Each end-of-travel switch on our valve drive needs a mount that lets the fitter shift it along the stroke by at least 1 mm either way. There are two per valve, so 600 a year.

The datum is the midpoint between the switch's two mounting holes, which are 9.5 mm apart along the stroke and take M2 screws. The switch body is 19.8 long and 6.4 thick. The wall that carries the mount has two M3 threads, 6 mm apart, centred 17.5 mm from the datum on the same line. The switch's 3 mm wide roller sits at the middle of its thickness and must meet a collar that extends from 4.5 to 10 mm off the wall.

The next switch's mount begins 33.7 mm from the datum, beyond the M3 threads. Loads are a few newtons of lever force. Dry air, up to 60 °C, under a lid.

Height off the wall fixes the thickness. A 4 mm plate puts the middle of the switch at 4 + 3.2 = 7.2 mm, so the roller runs from 5.7 to 8.7, inside the collar's 4.5 to 10. Four millimetres also give an M2 x 10 screw 3.6 mm of thread below the switch, so no nuts are needed.

The plate is flat, 38 x 14 mm, laser-cut from 6061 sheet. The two small holes are then drilled and tapped in a jig, since their spacing must suit the switch.

One slot takes both M3 screws. It is 4 mm wide, with 9 mm between its end centres; screws 6 mm apart can therefore shift at least 1.5 mm either way. Once tight, the two keep the plate from turning. Until then their 1 mm of play across the slot lets it turn by up to 9.6°, so the fitter centres them across the slot and holds the plate parallel to the stroke while tightening. At 1.5 mm the screw heads still clear the switch by 0.3 mm. The plate ends 28 mm from the datum, clear of the next mount even when shifted.

The part in FreeCAD (millimetres):

```python
"""Switch bracket."""

import FreeCAD as App
import Part
from FreeCAD import Vector

BRACKET_L, BRACKET_W, BRACKET_T, BRACKET_MID = 38, 14, 4, -9
SLOT_AT, SLOT_W, BRACKET_PITCH, ADJUST = -17.5, 4, 6, 3
SWITCH_PITCH = 9.5
blank = False

bracket = Part.makeBox(BRACKET_L, BRACKET_W, BRACKET_T,
                       Vector(BRACKET_MID - BRACKET_L / 2, -BRACKET_W / 2, 0))
corners = [e for e in bracket.Edges if e.BoundBox.ZLength > BRACKET_T / 2]
bracket = bracket.makeFillet(2, corners)

r = SLOT_W / 2
x1 = SLOT_AT - (BRACKET_PITCH + ADJUST) / 2
x2 = SLOT_AT + (BRACKET_PITCH + ADJUST) / 2
slot = Part.Wire([
    Part.LineSegment(Vector(x1, -r, 0), Vector(x2, -r, 0)).toShape(),
    Part.Arc(Vector(x2, -r, 0), Vector(x2 + r, 0, 0), Vector(x2, r, 0)).toShape(),
    Part.LineSegment(Vector(x2, r, 0), Vector(x1, r, 0)).toShape(),
    Part.Arc(Vector(x1, r, 0), Vector(x1 - r, 0, 0), Vector(x1, -r, 0)).toShape(),
])
bracket = bracket.cut(Part.Face(slot).extrude(Vector(0, 0, BRACKET_T)))

if not blank:
    for x in (-SWITCH_PITCH / 2, SWITCH_PITCH / 2):
        bracket = bracket.cut(Part.makeCylinder(2 / 2, BRACKET_T + 2, Vector(x, 0, -1)))

result = bracket
Part.show(result)
```
